The rear of a switchboard section, 425 wide and 2,000 high, needs a removable cover that also lets the warm air out. Two go on each line-up, 400 a year.

Behind the section 150 mm stay free. The cover lies on the frame's flat rear: a post 40 wide at each side, a rim up to z 45 at the floor and another from z 1955 upward. The posts have pilot holes for 5.5 mm thread-forming screws, 30 in from the section's sides, at z 85, 760, 1240 and 1915. The next section's cover may begin at the section's edge, and the two must not touch.

Air enters at the front, low down, through a grille with 89 cm² of free area. Give it at least as much at the top, below the upper rim. Protection is IP31, so a 2.5 mm wire must not get in. The cover carries only itself. The room is at 35 °C.

A flat sheet is enough here, because posts and rims back it on all four sides and nothing loads it. It is laser cut from 1.5 mm DC01, without a bend, and powder coated. At 415 x 1,960 it stays 5 mm inside the section's edges, laps the posts by 35 and the rims by 25, and weighs 415 x 1,960 x 1.5 x 7.85e-6, about 9.6 kg before the slots are cut.

The outlet is three columns of 15 slots, each 80 x 2.5. That gives 45 x 80 x 2.5 = 9,000 mm², or 90 cm², just over the inlet's 89. The 2.5 mm width is the limit set by the wire. The slots lie between z 1784 and 1926, as high as the warm air gathers but clear of the upper rim, and between the posts, so that neither posts nor rim cover them.

Six 6.5 mm holes meet the posts' pilots at z 85, 1240 and 1915. The corners are rounded to R3.

The part in CadQuery (millimetres):

```python
"""Narrow rear panel. The origin is the middle of the face that lies on the frame, 1,000 above the floor; y points to the rear."""

import cadquery as cq

NARROW = 425
HEIGHT = 2000
THIN = 1.5
CLEAR = 6.5
COVER_INSET, COVER_Z = 30, (85, 760, 1240, 1915)
REAR_SCREW_Z = (COVER_Z[0], *COVER_Z[2:])
SLOT = (25, 2.5)

width = NARROW
screw_x = width / 2 - COVER_INSET

result = (
    cq.Workplane("XZ")
    .rect(width - 10, HEIGHT - 40)
    .extrude(-THIN)
    .edges("|Y")
    .fillet(3)
    .pushPoints([(x, z - HEIGHT / 2) for x in (-screw_x, screw_x) for z in REAR_SCREW_Z])
    .circle(CLEAR / 2)
    .cutBlind(-THIN)
    .center(0, 855)
    .rarray(90, 10, (width - 100) // 90, 15)
    .rect(80, SLOT[1])
    .cutBlind(-THIN)
)
```
